Design the housing of a small three-stage spur gearbox for a toy; we need 400,000 a year. Datum: the output shaft's axis, with x along the row of gears and z toward the lid.

- Output shaft: 2 mm, turning. Its gear's 3.8 mm hub ends at z = 2.25.
- Two fixed gear pins, 1.5 mm, at x = 11.5 and 23. Their gears start at z = 3.0 and 0.3.
- All large gears are 18.7 mm across.
- Motor at x = 34.5, on the side away from the lid: can 20 mm across, 15 mm over its flats, 25 mm long, with a 6 mm boss. Its front face lies at z = -1.5.
- Flat lid at z = 8.6, with 2.2 mm tapping screws at (10.7, 12.8) and (41, -6).
- The carrier takes two 2.6 mm screws along y, at x = -14.5 and 49.5, z = 3.2; its faces lie at y = -4.1.

The output gives 0.03 N m running and 0.12 N m stalled. Grease inside, dry rooms outside.

At 400,000 a year, one moulding should locate every shaft, so that the 11.5 mm centre distances come from the tool and not from assembly. I mould it in ABS, with 1.2 mm side walls and a 1.5 mm floor.

Stalled, the last mesh pushes with 0.12 / 0.009 = 13 N. A 1.5 mm floor is a short bearing for that, so a post rises round the output shaft to z = 2.1 and makes the bearing 3.6 mm long. Similar posts end 0.15 mm under the two other gears and carry them at their heights. The pins stand in blind holes that run 2.7 mm below z = 0, in small bosses under the floor, so they can't drop out.

The motor sits in a cradle 12 mm deep, whose flats stop it from turning; hot-melt keeps it in. The two mounting lugs are 2 mm thick with 2.9 mm holes. Those holes lie across the draw and need a slide each.

The part in CadQuery (millimetres):

```python
"""Gear case."""

import math
import cadquery as cq

DRAFT = 1.0
CLEAR = 2.9
SEAT = 2.0
MODULE = 0.5
PINION_T = 10
WHEEL_T = 36
CENTRES = MODULE * (PINION_T + WHEEL_T) / 2
MOTOR_X, CASE_R, CASE_H, CASE_T = 3 * CENTRES, 11, 8.6, 1.5
CASE = [(-CASE_R, -CASE_R, 10.5), (MOTOR_X + 11.5, -CASE_R, 3), (MOTOR_X + 11.5, CASE_R, 3), (15, CASE_R, 0), (14, 16, 2.8), (7.5, 16, 2.8), (6.5, CASE_R, 0), (-CASE_R, CASE_R, 10.5)]
CASE_SCREWS = [(10.7, 12.8), (41, -6)]
LUGS, LUG_Y, LUG_Z = (-14.5, 49.5), -4, 3.2
CLUSTERS = [(2 * CENTRES, 0.3), (CENTRES, 3.0)]  # place and height of the two cluster gears
OUTPUT_Z, OUTPUT_HUB = 5.65, 3.4  # the output gear, and how far its hub reaches below it
AXLE_D = 2.0
GEAR_PIN_D = 1.5
GEAR_PIN_Z = -2.7
MOTOR_D = 20
MOTOR_FLATS = 15


def rect(u0, u1, v0, v1, r=0):
    return [(u0, v0, r), (u1, v0, r), (u1, v1, r), (u0, v1, r)]


def outline(points, level, grow=0.0):
    """A closed wire round corners (u, v, radius), moved outward by grow."""
    spots = [cq.Vector(u, v, level) for u, v, _ in points]
    corners = []
    for a, b, c, (_, _, r) in zip(spots[-1:] + spots[:-1], spots, spots[1:] + spots[:1], points):
        come, go = (b - a).normalized(), (c - b).normalized()
        turn = math.atan2(come.cross(go).z, come.dot(go))
        out = cq.Vector((come + go).y, -(come + go).x, 0).normalized()
        tip = b + out * (grow / math.cos(turn / 2))
        if r:
            lean = math.tan(turn / 2)
            r = min(r, 0.49 * min((b - a).Length, (c - b).Length) / lean) + grow
            corners.append((tip - come * (r * lean), tip - out * (r * (1 / math.cos(turn / 2) - 1)), tip + go * (r * lean)))
        else:
            corners.append((tip,))
    edges = []
    for here, there in zip(corners, corners[1:] + corners[:1]):
        if len(here) > 1:
            edges.append(cq.Edge.makeThreePointArc(*here))
        edges.append(cq.Edge.makeLine(here[-1], there[0]))
    return cq.Wire.assembleEdges(edges)


def slab(points, root, tip, draft=DRAFT, grow=0.0):
    """A rib, pad or pocket: the outline as given at the level tip, wider by its draft toward root."""
    lean = abs(tip - root) * math.tan(math.radians(draft))
    return cq.Solid.makeLoft([outline(points, root, grow + lean), outline(points, tip, grow)], True)


def peg(at, d, root, tip, draft=DRAFT):
    """A boss or hole: d across at the level tip, wider by its draft toward root."""
    height = abs(tip - root)
    base = cq.Plane(origin=(*at, root), xDir=(3, 2, 0), normal=(0, 0, math.copysign(1, tip - root)))
    return cq.Solid.makeCone(d / 2 + height * math.tan(math.radians(draft)), d / 2, height).moved(cq.Location(base))


def bore(at, d, mouth, floor):
    """A cored hole, d across at half its depth, with a lead-in at the level mouth."""
    lean = (mouth - floor) / 2 * math.tan(math.radians(0.55))
    return (
        cq.Workplane("XZ", origin=(*at, 0))
        .polyline([(0, mouth + 1), (d / 2 + lean + 0.3, mouth + 1), (d / 2 + lean + 0.3, mouth), (d / 2 + lean, mouth - 0.3), (d / 2 - lean, floor), (0, floor)])
        .close()
        .revolve(360, (0, 0, 0), (0, 1, 0))
    )


def case_walls(grow, root, tip):
    return slab(CASE, root, tip, grow=grow)


def can_seat(at, mouth, floor):
    """The pocket that takes a 130-size motor can and keys it by its flats; a bead of hot-melt keeps it in."""
    flats = rect(at[0] - 12, at[0] + 12, at[1] - MOTOR_FLATS / 2, at[1] + MOTOR_FLATS / 2)
    return peg(at, MOTOR_D + 0.1, mouth, floor, 0.55).intersect(slab(flats, mouth, floor, 0.55, 0.05))


case = cq.Workplane(obj=case_walls(-0.15, CASE_H, -CASE_T))
stands = [peg(at, d, -1, CASE_H + 1) for at, d in zip(CASE_SCREWS, (5.6, 4.4))]
stands += [
    peg((CENTRES, 0), 3.4, -1, CLUSTERS[1][1] - 0.15),
    peg((0, 0), 4.4, -1, OUTPUT_Z - OUTPUT_HUB - 0.15, 0.6),
    peg((2 * CENTRES, 0), 4, -1, 0.15),
]
case = case.cut(cq.Workplane(obj=case_walls(-1.35, CASE_H + 0.5, 0).cut(*stands)))

cradle = rect(MOTOR_X - 11.2, MOTOR_X + 11.2, -8.7, 8.7, 6)
case = case.union(slab(cradle, -CASE_T, -13.5, 0.6))
for x in LUGS:
    case = case.union(slab(rect(x - 3.5, x + 3.5, LUG_Y, LUG_Y + SEAT), CASE_H, -0.6, 0.6))
for x in (LUGS[0] + 3.9, LUGS[1] - 3.6):
    case = case.union(slab(rect(x - 0.5, x + 0.5, LUG_Y, LUG_Y + SEAT), CASE_H, -0.6, 0.6))
for x, _ in CLUSTERS:
    case = case.union(peg((x, 0), 4, -1, GEAR_PIN_Z - 1))

case = case.cut(cq.Workplane(obj=can_seat((MOTOR_X, 0), -14, -CASE_T)))
case = case.cut(cq.Workplane("XY", origin=(MOTOR_X, 0, -2)).circle(6.2 / 2).extrude(3))
case = case.cut(peg((0, 0), AXLE_D + 0.14, 6, -2, 0.55))
for x, _ in CLUSTERS:
    case = case.cut(peg((x, 0), GEAR_PIN_D + 0.02, 4, GEAR_PIN_Z, 0.55))
for at in CASE_SCREWS:
    case = case.cut(bore(at, 1.8, CASE_H, 0))
case = case.cut(cq.Workplane("XZ").pushPoints([(x, LUG_Z) for x in LUGS]).circle(CLEAR / 2).extrude(6))

result = case
```
